Between samples, an autosampler dips its probe into a small station of flowing wash liquid. Design the station's body; 500 a year.

Datum: the station's axis on its holder's seat, z = 0.

- Holder: a 14 mm hole below the seat. At z = -25 a sprung ball, 3.5 across, presses from -x and must lock the station against turning.
- Inlet: elbow with M8 x 1 taper thread, 8 long, at the foot. Its barb lies 6 below its seat and must come to z = -74, under the holder's lip.
- Outlet: elbow with M6 x 0.75 taper thread, 6 long, pointing to -y.
- Probe: 3 across, up to 1 off centre, dipping to z = -42. The arm passes over at z = 51.
- Feed 36 mL/min; the drain pump can draw 80. Overflow must not reach the bench.
- Dilute acids; no metal in the liquid.
- It lifts out for cleaning.

Liquid should rise past the probe, spill over an edge and be drawn off. That makes the part round: a long well inside a cup, turned from polypropylene rod, with the ring chamber milled round the well.

The 7 mm well leaves 2 mm round a centred probe and 1 mm at the worst. At 36 mL/min the liquid climbs past it at about 19 mm/s. The weir ends 6 mm below the cup's rim, and the rim at z = 43 clears the arm by 8 mm.

The chamber, 22.4 mm across, holds about 5 mL up to the weir, some 8 s of feed if the drain stops. A 3 mm hole in its floor leads to the outlet, which is tapped in the solid below.

The 13.8 mm stem ends at z = -68, which puts the barb at -74. A 90° dimple takes the ball, and the chamfered tip pushes it back on the way in.

The model, in FreeCAD:

```python
"""Rinse station. Origin: under the cup. Liquid rises in the well, spills over the weir and drains through the chamber's floor to the side."""

import FreeCAD as App
import Part
from FreeCAD import Vector

X, Y, Z = Vector(1, 0, 0), Vector(0, 1, 0), Vector(0, 0, 1)
LEAD_IN = 0.5
RINSE_TOP = 167
RINSE_SEAT = 124
RINSE_FOOT = 56
CUP_D, STEM_D, STEM_PLAY, WELL_D = 27, 14, 0.2, 7
CHAMBER_D, CHAMBER_DEEP, WEIR_D, WEIR_DROP = 22.4, 22, 10, 6
DRAIN_R, DRAIN_D, OUTLET_BORE = 6.6, 3, (5.2, 8.8)
OUTLET_Z, OUTLET_THREAD, OUTLET_DEEP, INLET_THREAD, INLET_DEEP = 140, (6, 0.75), 7.5, (8, 1), 10
DETENT_Z, DETENT_D, STEM_LEAD = 99, 2.8, (1, 2)  # a ball plunger drops into a 90 degree dimple of the stem, whose tip is its ramp


def rod(d, z0, z1):
    """A cylinder along z."""
    return Part.makeCylinder(d / 2, z1 - z0, Vector(0, 0, z0))


top, foot = RINSE_TOP - RINSE_SEAT, RINSE_FOOT - RINSE_SEAT
outlet = Vector(0, -CUP_D / 2, OUTLET_Z - RINSE_SEAT)
stem_r = (STEM_D - STEM_PLAY) / 2

cup = rod(CUP_D, 0, top)
cup = cup.makeChamfer(LEAD_IN, [e for e in cup.Edges if abs(e.CenterOfMass.z - top) < 1e-4])
tip = Part.makeCone(stem_r - STEM_LEAD[0], stem_r, STEM_LEAD[1], Vector(0, 0, foot))
stem = rod(2 * stem_r, foot + STEM_LEAD[1], 0)
station = cup.multiFuse([stem, tip]).removeSplitter()

dimple = Part.makeCone(DETENT_D, 0, DETENT_D, Vector(-stem_r - DETENT_D / 2, 0, DETENT_Z - RINSE_SEAT), X)
station = station.cut(dimple)

# the chamber runs around the weir
chamber = rod(CHAMBER_D, top - CHAMBER_DEEP, top).cut(rod(WEIR_D, 0, top - WEIR_DROP))
station = station.cut(chamber)
station = station.cut(rod(WELL_D, foot, top))
station = station.cut(rod(INLET_THREAD[0], foot, foot + INLET_DEEP))  # M8 x 1
station = station.cut(Part.makeCylinder(OUTLET_THREAD[0] / 2, OUTLET_DEEP, outlet, Y))  # M6 x 0.75
station = station.cut(Part.makeCylinder(OUTLET_BORE[0] / 2, OUTLET_BORE[1], outlet, Y))
station = station.cut(Part.makeCylinder(DRAIN_D / 2, RINSE_TOP - OUTLET_Z, Vector(0, -DRAIN_R, top), -Z))

result = station.removeSplitter()
Part.show(result)
```
